This is the lower part of a toy aircraft's slide-in battery case, 200,000 a year, which a child carries in a pocket and swaps without tools. With x across, y aft and heights above the floor, the bay is 22.8 mm wide with its floor at 9.4 mm, opens at y 31.2, and has a catch opening 13.6 mm wide, up to y 29.3, in its 0.9 mm floor; a lid is joined permanently at 18.3 mm. Inside go a 20 x 30 x 7 mm pouch cell centred at y 2.8 and, ahead of it, a 1.2 mm foam buffer and a 20.2 x 11 x 0.6 mm circuit board, its top at 18.15 mm, with a micro-USB socket under the front edge and a lamp at x 8.15; spring contacts reach it from the front at x 0 and ±4.6, and the rear end is the aircraft's tail. The hull's chin slopes across the bay's lower front corners, and at y -25.2 it reaches 10.3 mm high at the bay's sides.

The case must stay shut for good, so I weld the lid on with ultrasound. A ridge 0.5 mm wide and 0.35 mm high round the rim melts to make the joint. ABS welds well and moulds cleanly with 0.9 mm walls; one slide forms the charging ports.

The case is 22.4 mm wide, 0.2 mm clear a side, with its front corners chamfered by 1 mm to find the bay. Two bulkheads shut the cell in. The front one backs the foam and, with two ledges, carries the board.

The latch is a tongue cut from the floor, 13 mm wide, tapering from 1.3 to 0.9 mm. Its barb hangs 0.7 mm into the catch opening with a square rear face, so a pull alone can't release it. Lifting the thumb end by 1.6 mm frees it and takes about 3 x 2,300 x 1.9 x 1.6 / 15³ = 6 N. The root strain is 6 x 6 x 15 / (13 x 1.3² x 2,300) = 1.1 %, acceptable for ABS in short use.

The part in CadQuery (millimetres):

```python
"""Battery tray."""

import math
import cadquery as cq

WALL = 0.9
DRAFT = 1.0
RIB_DRAFT = 0.6
TAIL_Y = 31.2
CHINE_Z = 13.4
CHEEK_BEARING = -52
TUB_FACETS = [((5.0, -36.5, 13.3), CHEEK_BEARING, -50)]  # the chin
CELL_L = 30.0
CELL_Y = 2.8
CELL_FRONT, CELL_REAR = CELL_Y - CELL_L / 2, CELL_Y + CELL_L / 2
CELL_TAB_X = 7.4
CELL_TAB_W = 2.0
CASE_W, CASE_FRONT, CASE_BOTTOM, CASE_SPLIT = 22.4, -25.2, 9.5, 18.3
CASE_TOP = CASE_SPLIT + WALL
CASE_CORNER, CASE_LEAD_IN = 1.0, 0.4
DIRECTOR_W, DIRECTOR_H = 0.5, 0.35
CAP_Y, CAP_END, CAP_END_R = TAIL_Y + 0.05, 39.7, 50
CAP_LEAN = 4
CAP_FLANK, CAP_STEP = ((14.9, CAP_Y, CASE_SPLIT), 22), (11.4, 37.5)  # the bulged middle of the tail stands on a step at each corner
CAP_CHINE = [((14.6, CAP_Y, CHINE_Z), 20, -28), ((0, 37.5, CASE_BOTTOM), 90, -35)]
TONGUE_W, TONGUE_T, TONGUE_ROOT, TONGUE_END, SLOT = 13.0, 1.3, 19.2, 35.6, 1.0
LATCH_Y = 29.0
LATCH_L = 2.8
LATCH_H = 0.8
PCM_T = 0.6
PCM_TOP = CASE_SPLIT - 0.15
LANE_W = 3.2
LANE_END = -16.6
USB_H = 2.45
USB_PLUG_W = 6.9
USB_PLUG_H = 1.85
CHARGE_LAMP_X, CHARGE_LAMP_D = 8.15, 1.2
PAD_GAP = 0.9
CONTACTS_X = (-4.6, 0, 4.6)


def polar(r, angle):
    return r * math.cos(math.radians(angle)), r * math.sin(math.radians(angle))


def faceted(body, facets, by=0.0):
    """Cuts each facet, and its mirror image, off the solid, `by` further in."""
    for (x, y, z), bearing, rise in facets:
        nx, ny = polar(math.cos(math.radians(rise)), bearing)
        for side in (1, -1) if abs(bearing) != 90 else (1,):
            normal = cq.Vector(side * nx, ny, math.sin(math.radians(rise)))
            origin = cq.Vector(side * x, y, z) - normal * by
            body = body.cut(cq.Workplane(cq.Plane(origin, normal=normal)).rect(400, 400).extrude(200))
    return body


def rib(x0, x1, y0, y1, z0, z1, draft=RIB_DRAFT):
    """A block with that outline at z0, which narrows toward z1."""
    lean = abs(z1 - z0) * math.tan(math.radians(draft))
    (x0, x1), (y0, y1) = sorted((x0, x1)), sorted((y0, y1))
    outlines = [
        cq.Wire.makePolygon([(x0 + e, y0 + e, z), (x1 - e, y0 + e, z), (x1 - e, y1 - e, z), (x0 + e, y1 - e, z)], close=True)
        for z, e in ((z0, 0), (z1, lean))
    ]
    return cq.Workplane(obj=cq.Solid.makeLoft(outlines, True))


def end_cap(by=0.0):
    """The tail, below the case's split."""
    top, bottom = CASE_SPLIT + by, CASE_BOTTOM + by

    def radius(z):
        return CAP_END_R - by + (z - CASE_SPLIT) * math.tan(math.radians(CAP_LEAN))

    y = CAP_END - CAP_END_R
    cone = cq.Solid.makeCone(radius(bottom), radius(top), top - bottom, cq.Vector(0, y, bottom), cq.Vector(0, 0, 1))
    cone = cq.Workplane(obj=cone).rotate((0, y, 0), (0, y, 1), -90)
    cap = faceted(cone, [((0, CAP_Y, CASE_SPLIT), -90, -RIB_DRAFT), (*CAP_FLANK, -CAP_LEAN), *CAP_CHINE], by)
    if by:
        return faceted(cap, [((*CAP_STEP, CASE_SPLIT), 45, -CAP_LEAN * math.sqrt(2))], by)
    for side in (1, -1):
        cap = cap.cut(rib(side * CAP_STEP[0], side * 20, CAP_STEP[1], 45, top, bottom, -CAP_LEAN))
    return cap


def case_body(z0, z1, rear, by=0.0):
    """The part of the case that lies in the bay; the nose's upright corners lead it in."""
    half = CASE_W / 2 - by
    return faceted(
        rib(-half, half, CASE_FRONT + by, rear, z0, z1),
        [((CASE_W / 2 - CASE_CORNER, CASE_FRONT, CASE_SPLIT), -45, -RIB_DRAFT)],
        by,
    )


def tray_room(by=WALL):
    return case_body(CASE_SPLIT + 0.5, CASE_BOTTOM + by, CAP_Y + 2, by).union(end_cap(by))


def lanes():
    """A slot for each contact, open to the nose; the lid's ribs between them keep keys and coins off the pads."""
    return [rib(x - LANE_W / 2, x + LANE_W / 2, CASE_FRONT - 1, LANE_END, PCM_TOP, CASE_TOP + 1, -DRAFT) for x in CONTACTS_X]


def charge_ports():
    """Windows in the nose for the USB plug and the charge lamp."""
    under = PCM_TOP - PCM_T
    plug = (
        cq.Workplane("XZ", origin=(0, CASE_FRONT, under - USB_H / 2))
        .rect(USB_PLUG_W + 0.5, USB_PLUG_H + 0.45)
        .extrude(-WALL - 0.3)
        .edges("|Y")
        .fillet(0.4)
    )
    lamp = (
        cq.Workplane("XZ", origin=(CHARGE_LAMP_X, CASE_FRONT, under - 0.4))
        .circle(CHARGE_LAMP_D / 2)
        .extrude(-WALL - 0.3)
    )
    return [plug, lamp]


def energy_director():
    """The ridge all round the tray's rim and along its rear bulkhead, as it is moulded; it melts as the lid is welded down on the rim."""
    def ring(by):
        low, high = (tray_room(WALL / 2 + by * w).section(CASE_SPLIT).wires().val() for w in (DIRECTOR_W, 0.1))
        return cq.Workplane(obj=cq.Solid.makeLoft([low, high.translate(cq.Vector(0, 0, DIRECTOR_H))], True))

    half, y, lean = CASE_W / 2 - WALL / 2, CELL_REAR + WALL / 2 + 0.1, math.degrees(math.atan((DIRECTOR_W - 0.1) / 2 / DIRECTOR_H))
    return ring(-0.5).cut(ring(0.5)).union(
        rib(-half, half, y - DIRECTOR_W / 2, y + DIRECTOR_W / 2, CASE_SPLIT, CASE_SPLIT + DIRECTOR_H, lean)
    )


half, floor, ledge = CASE_W / 2 - WALL / 2, CASE_BOTTOM + WALL, PCM_TOP - PCM_T
tray = (
    case_body(CASE_SPLIT, CASE_BOTTOM, CAP_Y + 1)
    .union(end_cap())
    .edges("|X").edges("<Z").edges("<Y")
    .chamfer(CASE_LEAD_IN)
)
tray = faceted(tray, TUB_FACETS, WALL + CASE_LEAD_IN)  # the nose's lower corners clear the hull's chin
tray = tray.cut(tray_room())

# two bulkheads shut the cell in; the front one backs its buffer, and with two ledges carries the protection board
tray = tray.union(rib(-half, half, CELL_REAR, CELL_REAR + WALL + 0.17, floor - 0.2, CASE_SPLIT))
tray = tray.union(rib(-half, half, CELL_FRONT - PAD_GAP - WALL - 0.1, CELL_FRONT - PAD_GAP + 0.05, floor - 0.2, ledge))
for side in (1, -1):
    tray = tray.union(rib(side * (half + 0.1), side * (half - 1.25), CASE_FRONT + 2, CASE_FRONT + 3.05, floor - 0.2, ledge))
for side in (1, -1):
    tray = tray.cut(rib(side * CELL_TAB_X - CELL_TAB_W, side * CELL_TAB_X + CELL_TAB_W, CELL_FRONT - 3, CELL_FRONT, ledge - 0.4, ledge + 0.1, 0))
tray = tray.union(energy_director())
for opening in [*lanes(), *charge_ports()]:
    tray = tray.cut(opening)

# the latch: a tongue in the floor that tapers from its root, with a barb and a thumb pad
root = cq.Workplane("XY", origin=(0, TONGUE_ROOT, CASE_BOTTOM))
tongue_l = TONGUE_END - TONGUE_ROOT
slot = root.box(TONGUE_W + 2 * SLOT, tongue_l + SLOT, TONGUE_T, centered=(True, False, False)).cut(
    root.box(TONGUE_W, tongue_l, TONGUE_T, centered=(True, False, False), combine=False)
)
tray = tray.cut(slot)

profiles = [
    [(CELL_REAR + WALL / 2, floor), (LATCH_Y + 2, floor), (TONGUE_ROOT + 3, CASE_BOTTOM + TONGUE_T), (CELL_REAR + WALL / 2, CASE_BOTTOM + TONGUE_T)],
    [(LATCH_Y - LATCH_L, CASE_BOTTOM), (LATCH_Y - 0.6, CASE_BOTTOM - LATCH_H), (LATCH_Y, CASE_BOTTOM - LATCH_H), (LATCH_Y, CASE_BOTTOM)],
]
inset = 0.7 / math.tan(math.radians(75))
for y in (TONGUE_END - 2.7, TONGUE_END - 0.7):
    profiles.append([(y - 0.6, CASE_BOTTOM), (y - 0.6 + inset, CASE_BOTTOM - 0.7), (y + 0.6 - inset, CASE_BOTTOM - 0.7), (y + 0.6, CASE_BOTTOM)])
for points in profiles:
    tray = tray.union(cq.Workplane("YZ", origin=(-TONGUE_W / 2, 0, 0)).polyline(points).close().extrude(TONGUE_W))

result = tray
```
